The fan housing of a leaf loader has a 466 mm round opening through which its impeller is fitted, and this part closes it while letting leaves in. Centred on the crankshaft, it meets the housing's flat front plate with eight M8 threads on a 498 mm circle, and carries an inlet tube of 254 mm bore and 258 mm outside that is welded square to its outer face. Blades turn 12 mm behind it; suction reaches 5 kPa, and the hose may pull with 200 N about 110 mm out along the tube. We need 500 a year, for outdoor use, and it comes off for service.

A flat ring is enough, because the faces it joins are flat and the welded tube stiffens its inner edge. I make it 3 mm S235, laser cut and powder coated.

The 536 mm outside diameter laps the opening by 35 mm all round, room for the bolts and a sealing face on both sides of them. The bore is 254 mm, flush with the tube, so leaves meet no step. Eight 9 mm holes give the M8 bolts play.

Stiffness matters since blades run close behind. Between opening and bore the plate spans 106 mm. Taken as loose radial strips, suction bends it 0.005 × 106⁴ / (8 × 507,000) = 0.16 mm, and the hose's pull adds a few tenths. That is little of the 12 mm gap.

The part in OpenSCAD (millimetres):

```openscad
// Inlet cover.

$fn = 360;

shell_t = 3;
m8_clear = 9;
cover_d = 536;
cover_pcd = 498;
cover_bolts = 8;
spigot_d = 252;
inlet_bore = spigot_d + 2;

module inlet_cover() {
    linear_extrude(height = shell_t)
        difference() {
            circle(d = cover_d);
            circle(d = inlet_bore);
            for (i = [0 : cover_bolts - 1])
                rotate(180 / cover_bolts + i * 360 / cover_bolts)
                    translate([cover_pcd / 2, 0])
                        circle(d = m8_clear);
        }
}

inlet_cover();
```
